- Lower end of a telescopic drive shaft. It passes the turn from an aluminium tube to a cardan cross just above a robot's tool.
- Measured from the cross's centre: the tube begins at 46. It is 70 outside and 66 inside, with one 6 mm radial hole 11 from its end.
- The cross's axis in this piece must line up with that hole, so that the shaft's two joints run in phase.
- Cross: two needle cups, 19 × 10, outer faces 26 out, each held by a DIN 472 circlip (groove 20 × 1.1).
- The fork on the other side of the cross reaches 32.5 from the centre. The joint tilts by up to 55°.
- Load: 162 N m, reversing; 4 kN on a cup. When the telescope runs onto an end buffer, up to 10 kN on a cup, along the shaft. The piece moves with the tool, so mass counts.
- 60 a year, in a dry hall.

A thin tube can't hold needle cups, so this piece closes it with a fork. Stainless 420 bar, already quenched and tempered, is turned and then milled; the cup bores need no hardening afterwards.

The ears are 25 wide and 32 apart within a 60 mm round, so the cups lie wholly inside. The floor beside them is 33 from the centre, and between them 32. The mating fork, whose ears are the same, dips in between: at 55° it reaches 30 × sin 55° + 12.5 × cos 55° = 31.7 deep, and clears the floor by 0.3. At an end buffer the 3 mm walls beside a cup carry 10 000/(2 × 3 × 11) = 152 MPa, a quarter of this steel's yield.

Above, a 70 mm collar meets the tube's end. A plug of 65.6 enters it for 22 mm, with 0.4 on the diameter for glue. At 162 N m the bond sees only 162 000/(π × 65.6 × 22 × 32.8) = 1.1 MPa. An end buffer can pull with 2 × 10 kN, which makes 20 000/(π × 65.6 × 22) = 4.4 MPa; a structural epoxy bears that too. The plug is hollow, with a 4 mm wall, which saves moving mass.

A 6 mm dowel, pressed into the plug through the tube's hole in line with the ears, sets the phase.

CAD program (FreeCAD, mm):

```python
"""Tube yoke, drawn upside down: the tube's side points to -z. Origin in the cross's centre."""

import math

import FreeCAD as App
import Part
from FreeCAD import Vector

BOND = 0.4  # glue gap, on the diameter; a jig centres the pieces
LEAD = 0.8
PIN_TIGHT = 0.02  # a pressed dowel's hole is reamed so much under size
PIN = 6
CLOCK_L = 10  # radial dowels that clock the bonded tubes
YOKE_D, YOKE_GAP, YOKE_W, YOKE_FILLET, YOKE_BASE = 60, 32, 25, 3, 40
YOKE_THROAT, YOKE_ROOT = 32, 33  # from the cross: floor between the eyes, floor beside them
NEEDLE_AT, NEEDLE_SEAT = 26, 18.98
CLIP_GROOVE, CLIP_SLOT = 20, 1.1  # DIN 472, behind each cup
OUTER_D = 70
OUTER_WALL = 2
OUTER_CAP, OUTER_PLUG, PLUG_WALL = (34, 46), 22, 4
OUTER_BORE = OUTER_D - 2 * OUTER_WALL


def outline(corners, across):
    """An upright face from corners (across, z) or (across, z, radius); rounded corners are square ones."""
    points = [across * c[0] + Vector(0, 0, c[1]) for c in corners]
    stops = []
    for i, c in enumerate(corners):
        p = points[i]
        r = c[2] if len(c) == 3 else 0
        u = (points[i - 1] - p).normalize()
        v = (points[(i + 1) % len(points)] - p).normalize()
        stops.append((p + u * r, p + (u + v) * (r * (1 - math.sqrt(0.5))), p + v * r))
    edges = []
    for i, (start, middle, end) in enumerate(stops):
        before = stops[i - 1][2]
        if before.distanceToPoint(start) > 1e-6:
            edges.append(Part.LineSegment(before, start).toShape())
        if len(corners[i]) == 3:
            edges.append(Part.Arc(start, middle, end).toShape())
    return Part.Face(Part.Wire(edges))


def section(*corners):
    """Half section (radius, z) of a round piece."""
    return outline(corners, Vector(1, 0, 0))


def hole(d, depth, point, way):
    """A hole's tool; way points out of the hole."""
    return Part.makeCylinder(d / 2, depth, point, way * -1)


def lead_in(d, point, way):
    return Part.makeCone(d / 2 + LEAD, d / 2 - LEAD, 2 * LEAD, point, way * -1)


def forked(corners, root_r=YOKE_FILLET):
    """A yoke: the turned blank with its two eyes cut out. Origin in the cross's centre, eyes on x, foot toward -z."""
    top, far = YOKE_W / 2, YOKE_D
    yoke = section(*corners).revolve(Vector(0, 0, 0), Vector(0, 0, 1), 360)

    side_view = outline([(far, -2 * far), (far, -YOKE_ROOT), (top, -YOKE_ROOT, root_r), (top, top, top),
                         (-top, top, top), (-top, -YOKE_ROOT, root_r), (-far, -YOKE_ROOT), (-far, -2 * far)], Vector(0, 1, 0))
    side_view.translate(Vector(-far, 0, 0))
    yoke = yoke.common(side_view.extrude(Vector(2 * far, 0, 0))).removeSplitter()

    throat = section((-YOKE_GAP / 2, far), (-YOKE_GAP / 2, -YOKE_THROAT, YOKE_FILLET),
                     (YOKE_GAP / 2, -YOKE_THROAT, YOKE_FILLET), (YOKE_GAP / 2, far))
    throat.translate(Vector(0, -far, 0))
    yoke = yoke.cut(throat.extrude(Vector(0, 2 * far, 0)))

    yoke = yoke.cut(Part.makeCylinder(NEEDLE_SEAT / 2, 2 * far, Vector(-far, 0, 0), Vector(1, 0, 0)))
    for side in (1, -1):
        way = Vector(side, 0, 0)
        yoke = yoke.cut(hole(CLIP_GROOVE, CLIP_SLOT, way * (NEEDLE_AT + CLIP_SLOT), way))
        yoke = yoke.cut(lead_in(NEEDLE_SEAT + 2 * LEAD, way * (YOKE_D / 2 + LEAD), way))
    return yoke


EYE_TOP = YOKE_W / 2 + 0.5  # the blank's end, before the eyes are rounded


def tube_yoke_section():
    r, cap, plug, end = YOKE_D / 2, OUTER_D / 2, (OUTER_BORE - BOND) / 2, -OUTER_CAP[1] - OUTER_PLUG
    return [(0, EYE_TOP), (r, EYE_TOP), (r, -OUTER_CAP[0]), (cap - 2, -OUTER_CAP[0]), (cap, -OUTER_CAP[0] - 2), (cap, -OUTER_CAP[1]), (plug, -OUTER_CAP[1]),
            (plug, end + LEAD), (plug - LEAD, end), (plug - PLUG_WALL, end), (plug - PLUG_WALL, -YOKE_BASE), (0, -YOKE_BASE)]


YOKE_PIN = Vector(OUTER_D / 2, 0, -OUTER_CAP[1] - OUTER_PLUG / 2)  # it puts the two cardan joints in phase

yoke = forked(tube_yoke_section())
yoke = yoke.cut(hole(PIN - PIN_TIGHT, CLOCK_L, YOKE_PIN, Vector(1, 0, 0)))

result = yoke.removeSplitter()
Part.show(result)
```
